- Case for a 5G panel antenna on the right flank of a patrol robot.
- Antenna: 47.4 x 106.4 x 21.5 mm, its outline rounded by 3 mm at the corners, self-adhesive. It faces forward and 22° up.
- Mount: a plastic wall leaning in 3°, with a steel backing. Two M5 screws come out through it, 17 mm apart on a level line, and project 8 mm.
- Datum: the point midway between the screws on the wall's outer face. The antenna's front is centred 44 mm out, 30 mm above and 1 mm behind it.
- Room: up to 85 mm out from the wall.
- Cable: in a 13 mm conduit, from below, on the side next to the wall.
- A person may lean on it with 80 N.
- Radio must pass. Indoors; 200 a year.

Metal would screen the antenna, and the case joins two directions: a box leaning 22° and a round mount square to the wall. Printed in PA12 powder, both come out as one piece without a tool.

The box is 60 x 112 x 25 mm with a 2.5 mm front. The antenna goes in from the open back and sticks to the front wall. The long sides are 6 mm thick, because one of them carries the mount; 1 mm deep grooves rib them outside.

The mount is a 30 mm disc on a 22 mm neck. A load of 80 N down on the box's outer edge, 74 mm out, gives 5.9 N m. Over the disc's 15 mm radius that pulls each of the two screws with about 200 N. They hold in M5 heat-set inserts, 10 mm long, because printed threads would wear. The conduit enters through a 13.1 mm hole in the bottom.

The part in CadQuery (millimetres):

```python
"""Right pod: the antenna's case. The skirt is the wall, the knuckle the round mount.

The origin is the middle of the case's front face, not the point between the screws:
x points level toward the wall, y up the leaning case, z out of its front.
"""

from math import cos, radians, sin
import cadquery as cq

SKIRT_X = 192
SKIRT_LOW = 479
SKIRT_DRAFT = 3
POD_AT, POD_LEAN = (235, -111, 528), 22
POD_W, POD_H, POD_T, POD_WALL, POD_SIDE = 60, 112, 25, 2.5, 6
KNUCKLE_Y, KNUCKLE_Z, KNUCKLE_D, KNUCKLE_L, KNUCKLE_NECK, KNUCKLE_PITCH = -110, 497, 30, 12, 22, 17
POD_INSERT = (5, 10)
POD_CONDUIT_D = 13

lean = radians(SKIRT_DRAFT)
skirt_wall = cq.Plane(origin=(SKIRT_X, KNUCKLE_Y, SKIRT_LOW), xDir=(0, 1, 0), normal=(cos(lean), 0, sin(lean)))
pod_place = cq.Location(POD_AT, (1, 0, 0), 90 - POD_LEAN)
knuckle = cq.Plane(pod_place.inverse * cq.Location(skirt_wall) * cq.Location((0, KNUCKLE_Z - SKIRT_LOW, 0)))

pod = (
    cq.Workplane("XY", origin=(0, 0, -POD_T))
    .box(POD_W, POD_H, POD_T, centered=(True, True, False))
    .edges("|Z").fillet(5)
    .faces(">Z").edges().fillet(2)
)
notches = cq.Workplane("XY", origin=(0, 0, -POD_T + 4)).rarray(POD_W, 8, 2, 13).rect(2, 3).extrude(POD_T - 4)
pod = pod.cut(notches)

neck = cq.Workplane(knuckle).circle(KNUCKLE_NECK / 2).extrude(POD_AT[0] - SKIRT_X - POD_W / 2 + 5)
mount = cq.Workplane(knuckle).circle(KNUCKLE_D / 2).extrude(KNUCKLE_L)
groove = (
    cq.Workplane(knuckle)
    .workplane(offset=KNUCKLE_L / 2)
    .circle((KNUCKLE_D + 1) / 2)
    .circle((KNUCKLE_D - 1.6) / 2)
    .extrude(1.5)
)
pod = pod.union(neck).union(mount).cut(groove)

cavity = (
    cq.Workplane("XY", origin=(0, 0, -POD_T))
    .box(POD_W - 2 * POD_SIDE, POD_H - 2 * POD_WALL, POD_T - POD_WALL, centered=(True, True, False))
    .edges("|Z").fillet(3)
)
inserts = (
    cq.Workplane(knuckle)
    .pushPoints([(-KNUCKLE_PITCH / 2, 0), (KNUCKLE_PITCH / 2, 0)])
    .circle((POD_INSERT[0] + 1) / 2)
    .extrude(POD_INSERT[1] + 0.5)
)
port = (
    cq.Workplane("XZ", origin=(-POD_W / 4, -POD_H / 2, -POD_T / 2))
    .circle((POD_CONDUIT_D + 0.1) / 2)
    .extrude(-POD_WALL)
)
pod = pod.cut(cavity).cut(inserts).cut(port)

result = pod.mirror("YZ")
```
